This small part carries the encoder's glass disc and a ring magnet on the rear end of a motor shaft, up to 6,500 r/min. It also clamps the inner ring of the rear bearing.

Datum is the bearing's rear face. The ring is 12 mm inside and 17.1 mm outside, and a seal begins beyond that. The shaft's 12 mm seat ends 0.3 mm short of the datum, inside the ring. Its ground stub, 7.99 mm, stands out 5.5 mm and has an M3 thread in its end for an M3 x 8 cap screw, whose head is 5.5 x 3.

The disc is glass, 27 x 10 x 0.8, and its underside must lie at 9 mm, within 0.03. It is shifted by hundredths until it runs true, and then glued. The magnet, 12 x 8 x 1.5, is glued on at 10 mm. A circuit board faces them at 12.5 mm. The plastic holder that carries the board is fitted before this part; its floor lies from 3.3 to 4.6 mm and has a 16 mm hole, through which this part must reach the bearing from the rear.

Clean, dry, up to about 100 °C. One a motor, 100,000 a year.

Run-out matters more than strength here, so the hub is turned from 6061-T6 bar, which is light and does not disturb the magnet.

The bore is 8 mm, toleranced H6, and 6 mm deep. That is 0.5 mm more than the stub, so the screw pulls the 15 mm foot onto the bearing's inner ring and not onto the shaft's end. The foot stays inside the ring's 17.1 mm and off the seal, and it passes the holder's 16 mm hole with 0.5 mm all round.

A 2 mm web takes the screw. From its face at 8 mm, the M3 x 8 reaches 5.5 mm into the shaft. The head disappears in a 5.8 mm pocket and passes inside the magnet.

The disc rests on a 17 mm flange at 9 mm. The spigot in its bore is only 9.7 mm, which leaves 0.15 mm all round for centring. The magnet has its own step at 10 mm, 0.2 mm above the glass, and a 7.8 mm spigot.

The model, in CadQuery:

```python
"""Encoder hub."""

import cadquery as cq

LEAD_IN, EDGE_BREAK = 0.5, 0.3
THREAD = {2: (0.4, 1.6, 2.4), 2.5: (0.45, 2.05, 2.9), 3: (0.5, 2.5, 3.4)}
STUB_D = 8
CODE_DISC_BORE = 10
CODE_DISC_Z = 9
CODE_DISC_PLAY = 0.15
ENCODER_HUB_FOOT, ENCODER_HUB_FLANGE, ENCODER_HUB_BORE_L, ENCODER_HUB_WEB, ENCODER_HUB_POCKET = 15, 17, 6, 2, 5.8
TURN_MAGNET, TURN_MAGNET_Z = (12, 8, 1.5), 10

ENCODER_HUB_L = TURN_MAGNET_Z + TURN_MAGNET[2]
ENCODER_HUB_SEAT = ENCODER_HUB_BORE_L + ENCODER_HUB_WEB
ENCODER_HUB_TOP_PROFILE = [(TURN_MAGNET[1] / 2 - 0.1 - EDGE_BREAK, ENCODER_HUB_L), (TURN_MAGNET[1] / 2 - 0.1, ENCODER_HUB_L - EDGE_BREAK), (TURN_MAGNET[1] / 2 - 0.1, TURN_MAGNET_Z),
                           (CODE_DISC_BORE / 2 - CODE_DISC_PLAY, TURN_MAGNET_Z), (CODE_DISC_BORE / 2 - CODE_DISC_PLAY, CODE_DISC_Z), (ENCODER_HUB_FLANGE / 2, CODE_DISC_Z)]
ENCODER_HUB_FOOT_PROFILE = [(ENCODER_HUB_FOOT / 2 - EDGE_BREAK, 0), (ENCODER_HUB_FOOT / 2, EDGE_BREAK), (ENCODER_HUB_FOOT / 2, CODE_DISC_Z - 1), (ENCODER_HUB_FLANGE / 2, CODE_DISC_Z - 1)]
ENCODER_HUB_BORE_PROFILE = [(STUB_D / 2 + LEAD_IN, 0), (STUB_D / 2, LEAD_IN), (STUB_D / 2, ENCODER_HUB_BORE_L), (THREAD[3][2] / 2, ENCODER_HUB_BORE_L)]
points = [*ENCODER_HUB_TOP_PROFILE, *ENCODER_HUB_FOOT_PROFILE[::-1], *ENCODER_HUB_BORE_PROFILE, (THREAD[3][2] / 2, ENCODER_HUB_SEAT),
          (ENCODER_HUB_POCKET / 2, ENCODER_HUB_SEAT), (ENCODER_HUB_POCKET / 2, ENCODER_HUB_L)]

# on XZ the points are (radius, z)
result = cq.Workplane("XZ").polyline(points).close().revolve(360, (0, 0), (0, 1))
```
